Every outlet on our spray pipes needs a threaded seat: 15 in each robot, 1,500 a year.

The pipes are stainless, 25 outside and 19 inside, with an 18 mm hole drilled radially through one wall. Fittings have a male G1/4 thread, 8 long, and their shoulders must sit 16 from the pipe's axis. Your piece goes in from outside and stays for good. It may reach into the bore, but must leave at least three quarters of its depth open.

The threads are sealed with tape. The outer face meets the fittings' shoulders, and must stay flat and clean. Pressure is at most 7 bar.

At 1,500 a year this should come off a bar lathe complete, so it is a plain threaded ring: turned, tapped and parted from 304.

It is 17.9 across, for the 18 hole, and 10 long. The thread runs right through, so an 8 mm fitting goes home with 2 to spare. The wall outside the thread is 2.4.

With its outer face at 16 from the pipe's axis, the inner end is at 6. That puts it 3.5 into the 19 bore and leaves 15.5 open, just over four fifths.

The face stands 3.5 above the pipe's crown and about 7 above the surface at the sides, which keeps the weld off it. The outer end is faced flat for the shoulders and has a 0.3 chamfer. At 7 bar the liquid pushes boss and fitting out with under 180 N, so a light weld all round is enough.

The part in CadQuery (millimetres):

```python
"""Nozzle boss. z runs outward from its inner end, which lies 6 from the pipe's axis."""

import cadquery as cq

G14 = 13.16
NOZZLE_BOSS_D = 18
NOZZLE_BOSS = (6, 16)

NOZZLE_BOSS_L = NOZZLE_BOSS[1] - NOZZLE_BOSS[0]
BOSS_R = NOZZLE_BOSS_D / 2 - 0.05

result = (
    cq.Workplane("XY")
    .circle(BOSS_R)
    .circle(G14 / 2)
    .extrude(NOZZLE_BOSS_L)
    .faces(">Z")
    .edges(cq.selectors.RadiusNthSelector(-1))
    .chamfer(0.3)
)
```
